Hold down a plastic oil tank in an industrial truck, so that it neither tips forward nor jumps.

- The tank is 230 wide, 228 deep and 465 mm high, with its edges rounded 30 mm. Full, it weighs about 20 kg. Allow 1 g forward or upward.
- It stands on a steel shelf, with its back against a 12 mm bulkhead. Other stops hold it sideways.
- There are two M6 threads, both 55 mm right of the tank's middle. One is in the shelf, 18 mm ahead of the tank's front. The other is in the bulkhead, and its screw goes in from the rear. It belongs 25 mm below the tank's top, but the bulkhead is drawn with it 1,238 mm below.
- Above that second thread the bulkhead has a notch 48 mm wide, whose floor lies 3 mm below the tank's top.
- The filler cap reaches 28 mm right of the tank's middle and must stay free.
- Oil may drip on it. 100 a year.

At 1 g the tank pulls with about 200 N. A strip of 30 x 2 mm has 60 mm², so the pull alone gives little more than 3 MPa. Bending counts for more. When the tank jumps, its flat top ends 43 mm ahead of the strap's rear leg, and about half the load, 100 N, bears there. That bends the strip with at most 100 x 43 = 4,300 N mm. Its section modulus is 30 x 2² / 6 = 20 mm³, so it sees up to 215 MPa. Mild steel S235 yields at 235 MPa, so it holds, but with little to spare. It is cut flat with both holes in it, bent three times and powder coated against the damp and oil.

The strap starts with a 30 mm foot on the shelf, climbs the tank's front, crosses the top, and goes through the notch down the bulkhead's rear face. So one piece holds the tank against both tipping and jumping. The bend over the tank's front edge has an inside radius of 30 mm, the same as the tank, so it lies flat on the plastic. The other two bends are tight, 2 mm inside, to leave flat seats for the screw heads.

At 30 mm wide it keeps 12 mm off the filler cap and 9 mm off each side of the notch. The holes are 6.6 mm, which takes up some error in the bends.

The strap's rear hole lies 25 mm below the tank's top, where the thread belongs. The bulkhead's own drawing has the thread 1,213 mm lower, out of the strap's reach. So the bulkhead's designer is asked to move it up by 1,213 mm, from 172 to 1,385 mm above the floor, still 55 mm right of the tank's middle. Until that is done, nothing holds the strap down at the rear, so the bulkhead must not be made before.

The model, in CadQuery:

```python
"""Tank strap. x runs to the rear, with the tank's front at 190; y runs up, with the shelf's top at 945; z runs across, from the strap's middle."""

import cadquery as cq

CLEAR = {3: 3.2, 4: 4.5, 5: 5.5, 6: 6.6, 8: 9, 10: 11, 12: 13.5, 16: 17.5}
BAY_FRONT = 430
TANK = (230, 228, 465)
TANK_AT = (-220, 304, 945)
STRAP_SCREW_Y = 172
STRAP_SCREW_Z = 1385

T = 2  # sheet thickness
FOOT = STRAP_SCREW_Y - 12
FRONT = TANK_AT[1] - TANK[1] / 2
SHELF = TANK_AT[2]
TOP = SHELF + TANK[2]
END = STRAP_SCREW_Z - 12

strap = (
    cq.Workplane("XY")
    # the face toward the tank, with bends of 4, 30 and 2
    .moveTo(FOOT, SHELF)
    .lineTo(FRONT - 4, SHELF)
    .tangentArcPoint((FRONT, SHELF + 4), relative=False)
    .lineTo(FRONT, TOP - 30)
    .tangentArcPoint((FRONT + 30, TOP), relative=False)
    .lineTo(BAY_FRONT - 2, TOP)
    .tangentArcPoint((BAY_FRONT, TOP - 2), relative=False)
    .lineTo(BAY_FRONT, END)
    # back along the outer face
    .lineTo(BAY_FRONT + T, END)
    .lineTo(BAY_FRONT + T, TOP - 2)
    .tangentArcPoint((BAY_FRONT - 2, TOP + T), relative=False)
    .lineTo(FRONT + 30, TOP + T)
    .tangentArcPoint((FRONT - T, TOP - 30), relative=False)
    .lineTo(FRONT - T, SHELF + 4)
    .tangentArcPoint((FRONT - 4, SHELF + T), relative=False)
    .lineTo(FOOT, SHELF + T)
    .close()
    .extrude(15, both=True)
)

# screw holes in the foot and in the rear flange
foot_hole = (
    cq.Workplane("XZ", origin=(STRAP_SCREW_Y, SHELF + T, 0))
    .circle(CLEAR[6] / 2)
    .extrude(T)
)
flange_hole = (
    cq.Workplane("YZ", origin=(BAY_FRONT, STRAP_SCREW_Z, 0))
    .circle(CLEAR[6] / 2)
    .extrude(T)
)

result = strap.cut(foot_hole).cut(flange_hole)
```
